Please design the sheet that separates a live electrode from an earthed steel core. The core is a leg of a vibratory feeder, bent at 88 Hz by a ceramic bonded to each face, and one sheet lies under each electrode.

All sizes count from the middle of the core's face. The core is 80 mm wide and 105 long, and clamps cover 22 mm at each end. The electrode is 76 mm across the core and 52 along it. Its tail leaves at one side, passes over the core's edge and turns down 44 mm from the middle.

The supply is 250 V AC, 354 V at the peak. Keep 2.5 mm of surface between live metal and core, even without the resin that is later cast round the stack. The ceramic drives the core through this sheet, with an estimated 4.3 MPa of shear at its ends. The bond cures at 100 °C. Yearly need: 1,200.

Two demands pull against each other: the sheet must insulate, yet pass the ceramic's push to the steel. A thick layer would give more in shear, so I keep it to 0.2 mm. The peak field is then 354 / 0.2 = 1.8 kV/mm, which glass-epoxy laminate withstands easily. G10 also bears the 100 °C cure, and is stiff enough to stand out past the core unsupported.

The outline comes from the surface paths. At 86 mm wide it overhangs each side of the core by 3 mm, so the path from tail to core is 3 + 0.2 = 3.2 mm. Its edge still stops 1 mm short of the downturned tail. At 57 mm long it passes the electrode's ends by 2.5 mm, and leaves 2 mm to each clamp.

It is a plain rectangle with 2 mm corners, laser cut. The edge is brushed wet until no char is left, since char conducts.

CAD program (CadQuery, mm):

```python
"""Insulator. Glass cloth and epoxy between the earthed core and the electrode. It overhangs the core, and carries the tail clear of its edge."""

import cadquery as cq

CORE_W = 80
CERAMIC_L = 54
CERAMIC_BORDER = 1
FOIL_L = CERAMIC_L - 2 * CERAMIC_BORDER
CREEPAGE, OVERHANG = 2.5, 3  # the insulator reaches past the electrode's ends and the core's sides, as 250 V ask even without the jacket
INSULATOR_W, INSULATOR_L, INSULATOR_T = CORE_W + 2 * OVERHANG, FOIL_L + 2 * CREEPAGE, 0.2
JACKET_R = 2

insulator = (
    cq.Workplane("XY")
    .rect(INSULATOR_W, INSULATOR_L)
    .extrude(INSULATOR_T)
    .edges("|Z")
    .fillet(JACKET_R)
)

result = insulator
```
